- Hinge of a hand tiller, which folds through 85°.
- Datum: the hinge's middle, along the pin's axis.
- The tiller's two cheeks lie at 30 to 36 on each side, with reamed 14 mm holes.
- Between them, two fixed lugs lie at 14 to 29 on each side, with plain bushes of 14 mm bore.
- A 200 N shove at the grips, 470 mm away, ends on a stop 20 mm from the pin. The tiller's gas spring presses it against the same stop with 600 N, 18 mm from the pin on the other side. Together they put 5.84 kN across the pin, half on each side.
- It goes in from one side and must come out again for service.
- Indoors; 150 a year.

Each side carries 2.92 kN, and cheek and lug are 11.5 mm apart from centre to centre. That bends the pin with 34 N m, about 125 MPa at 14 mm. 42CrMo4 takes this easily and gives the bushes a firm surface to run on.

The shank is 13.96 mm, so it slides through the reamed holes and bushes by hand. A head of 21 mm diameter and 3 mm thickness stops it at one cheek. At the other, a groove for a standard 14 mm circlip begins 72.4 mm from the head: the cheeks measure 72 over both, and 0.4 mm keeps them from being clamped.

The groove lies outside the cheek, where the pin no longer bends. The pin is turned from bar and chamfered at its end to find the holes.

The part in CadQuery (millimetres):

```python
"""Hinge pin."""

import cadquery as cq

HINGE_PIN = 14
ARM_W = 60
FOOT_T = 6
CIRCLIP = {8: (7.6, 0.8, 10.6), 12: (11.5, 1, 15.4), 14: (13.4, 1, 17.6), 25: (23.9, 1.2, 29.9), 35: (33, 1.5, 40.8)}  # DIN 471: groove, thickness, outside


def groove(d, z):
    """The profile of a DIN 471 groove that starts at z."""
    root, t, _ = CIRCLIP[d]
    return [(root / 2, z), (root / 2, z + t + 0.1)]


def headed_pin(d, grip, head, high):
    """A pin whose head bears on z = 0, with a circlip's groove at grip."""
    r, end = d / 2 - 0.02, grip + CIRCLIP[d][1] + 0.1
    return [(0, -high), (head / 2 - 0.5, -high), (head / 2, 0.5 - high), (head / 2, 0), (r, 0), (r, grip), *groove(d, grip), (r, end), (r, end + 2), (r - 0.5, end + 2.5), (0, end + 2.5)]


HINGE_GRIP = ARM_W + 2 * FOOT_T + 0.4
HINGE_PIN_SHAPE = headed_pin(HINGE_PIN, HINGE_GRIP, 21, 3)
profile = HINGE_PIN_SHAPE

result = cq.Workplane("XZ").polyline(profile).close().revolve(360, (0, 0), (0, 1))
```
